A robot mower drives its nose onto a charging dock. Your part lines the window through which the dock's tongue enters. Datum: ground under the rear axle, middle of the mower; X forward, Z up, mm.

- Window in the 3 mm nose wall, at X412: Z93 to Z149, half width 53 at the bottom and 58 at the top, corners R17. Its edges slope inward at 32° to X. The nose's face lies near X416 at the bottom and X408 at the top.
- Tongue: 70 wide; its charging pads span Z104 to Z114 and must pass freely.
- Behind: the charging socket can come up to X397 when the nose is pushed in.

If the mower arrives off centre, the tongue strikes your part with up to 85 N, the wheels' full thrust. It should guide the tongue in and hide the wall's cut edge. It goes in from outside on the line, without tools. Sun, rain and scratches; 20,000 a year.

Guiding and hiding call for the same shape: a short funnel that lies on the window's sloping edge. A tongue that strikes it slides inward, and the 85 N only press the part deeper into its seat, so its fixing needs little strength.

It ends at X402, 5 mm before the socket's nearest position. There the opening is still about 90 mm wide near the bottom, 95 mm near the top, and spans Z102 to Z140. The 70 mm tongue has at least 7 mm to spare each side, and its pads pass 2 mm above the lower edge.

The front is trimmed to the nose's own curve, so nothing stands out to catch on hedges.

Four barbs, two above and two below, catch about 1 mm behind the nose wall. The wall of about 2.2 mm flexes enough to let them past, so a push of the hand fits it. ASA keeps its colour and hides scratches, being coloured through. The mould opens along X, with slides for the barbs.

CAD program (FreeCAD, mm):

```python
"""Bezel."""

import math
import FreeCAD as App
import Part
from FreeCAD import Vector


def lean(height, angle):
    return abs(height) * math.tan(math.radians(angle))


SHELL_WALL = 3
NOSE_NET = [
    [(296, 197, 70), (296, 193, 104), (290, 179, 113), (289, 174, 142), (284, 152, 146)],
    [(312, 197, 70), (311, 193, 105), (308, 179, 114), (306, 172, 139), (301, 150, 143)],
    [(334, 194, 70), (332, 190, 108), (328, 177, 118), (324, 169, 136), (315, 146, 140)],
    [(358, 186, 70), (355, 182, 115), (349, 170, 126), (344, 162, 138), (331, 140, 142)],
    [(380, 170, 70), (376, 166, 124), (368, 156, 135), (361, 149, 143), (344, 130, 146)],
    [(395, 144, 70), (390, 141, 132), (383, 135, 145), (375, 129, 151), (354, 114, 153)],
    [(407, 108, 70), (402, 106, 136), (395, 104, 150), (387, 100, 156), (363, 90, 158)],
    [(415, 58, 70), (410, 57, 138), (403, 56, 153), (394, 54, 158), (369, 50, 160)],
    [(418, 0, 70), (413, 0, 138), (405, 0, 153), (396, 0, 158), (370, 0, 160)],
]
NOSE_BLENDS = (2.5, 4, 5)
NOSE_BACK = (Vector(296, 196, 83), Vector(1, -0.45, -0.03).normalize())  # the plane that ends the nose at the left; its mirror image ends it at the right


def corners(points, radii, most=0.34):
    """A control polygon whose inner corners are blended over the given lengths."""
    points = [Vector(*p) for p in points]
    out = [points[0]]
    for a, b, c, r in zip(points, points[1:], points[2:], radii):
        out += [b + (a - b) * min(r / (a - b).Length, most), b, b + (c - b) * min(r / (c - b).Length, most)]
    return out + [points[-1]]


def refined(points):
    """The same cubic B-spline on twice as many control points."""
    inner = [q for a, b, c in zip(points, points[1:], points[2:]) for q in ((a + b * 6 + c) * 0.125, (b + c) * 0.5)]
    return [points[0], (points[0] + points[1]) * 0.5, *inner, points[-1]]


def flipped(p):
    return Vector(p.x, -p.y, p.z)


def turned(grid):
    return [list(row) for row in zip(*grid)]


def sunk(grid, depth):
    """The grid moved along its normals: the other face of a wall."""
    def normal(i, j):
        row = grid[i]
        along = row[min(j + 1, len(row) - 1)] - row[max(j - 1, 0)]
        return (grid[min(i + 1, len(grid) - 1)][j] - grid[max(i - 1, 0)][j]).cross(along).normalize()
    return [[p + normal(i, j) * depth for j, p in enumerate(row)] for i, row in enumerate(grid)] if depth else grid


def curve(points):
    n = len(points)
    knots = [0.0] + [float(k) for k in range(2, n - 2)] + [float(n - 1)]
    spline = Part.BSplineCurve()
    spline.buildFromPolesMultsKnots(points, [4] + [1] * (n - 4) + [4], knots, False, 3)
    return spline.toShape()


def lines(*points):
    return [Part.makeLine(a, b) for a, b in zip(points, points[1:])]


def swept(half):
    """Sections of the left side, then their mirror images, with as many again between them."""
    return turned([refined(column) for column in turned(half + [[flipped(p) for p in row] for row in half[-2::-1]])])


def nose(inset=0.0):
    """A loft round the body whose back lies inside it; it ends on NOSE_BACK at the left, and on its mirror image at the right."""
    rows = sunk(swept([refined(corners(row, [b + inset for b in NOSE_BLENDS], 0.44)) for row in NOSE_NET]), inset)
    rows = [[*row, row[-1] + row[0] - row[4]] for row in rows[:len(rows) // 2 + 1]]
    origin, normal = NOSE_BACK
    origin = origin + normal * inset
    rows[0] = [p + (q - p) * ((origin - p).dot(normal) / (q - p).dot(normal)) for p, q in zip(*rows[:2])]
    rows += [[flipped(p) for p in row] for row in rows[-2::-1]]
    sections = [Part.Wire([curve(row), *lines(row[-1], back, row[0])]) for *row, back in rows]
    return Part.makeLoft(sections, True, False, False, 8)


WINDOW = (58, 53, 93, 149, 17)  # half widths at top and bottom, lower and upper edge, corner
WINDOW_X, WINDOW_BEVEL, BEZEL_DEEP, BEZEL_WALL, BARB, BARB_Y = 415, 32, 13, 2.2, 0.6, (15, 25)
BARB_Z = (WINDOW[2], 145.6)  # where the lower and the upper barbs meet the back of the shell's wall


def rim(x, grow):
    """The window's rounded outline at x, grown by that amount."""
    top, bottom, z0, z1, r = WINDOW
    points = [Vector(x, -bottom, z0), Vector(x, bottom, z0), Vector(x, top, z1), Vector(x, -top, z1)]
    axis = Vector(1, 0, 0)
    arcs = []
    for a, b, c in zip(points[-1:] + points[:-1], points, points[1:] + points[:1]):
        m = (b - a).cross(axis).normalize()
        n = (c - b).cross(axis).normalize()
        centre = b - (m + n) * (r / (1 + m.dot(n)))
        arcs.append([centre + d * (r + grow) for d in (m, (m + n).normalize(), n)])
    edges = []
    for arc, following in zip(arcs, arcs[1:] + arcs[:1]):
        edges += [Part.Arc(*arc).toShape(), Part.makeLine(arc[2], following[0])]
    return Part.Wire(edges)


def window(grow=0.0, deep=20):
    """The docking window: a funnel that narrows into the nose."""
    front = grow + lean(5, WINDOW_BEVEL)
    back = front - lean(deep + 2, WINDOW_BEVEL)
    return Part.makeLoft([rim(WINDOW_X + 2, front), rim(WINDOW_X - deep, back)], True, True)


def make_bezel():
    bezel = window(-0.05, BEZEL_DEEP).common(nose())
    inside = nose(SHELL_WALL)
    funnel = window(BARB + lean(1, WINDOW_BEVEL), BEZEL_DEEP)
    x0 = WINDOW_X - BEZEL_DEEP + 1
    barbs = []
    for z, way in zip(BARB_Z, (-1, 1)):  # barbs that catch behind the shell's wall
        ray = Part.makeLine(Vector(0, BARB_Y[1], z), Vector(500, BARB_Y[1], z))
        catch = max(v.X for v in ray.common(inside).Vertexes) - 0.15
        for y in (BARB_Y[0], -BARB_Y[1]):
            corner = Vector(x0, y, min(z - way * 15, z + way * 5))
            barbs.append(funnel.common(Part.makeBox(catch - x0, BARB_Y[1] - BARB_Y[0], 20, corner)))
    bezel = bezel.multiFuse(barbs).removeSplitter()
    return bezel.cut(window(-BEZEL_WALL - 0.4, BEZEL_DEEP + 1)).removeSplitter()


result = make_bezel()
Part.show(result)
```
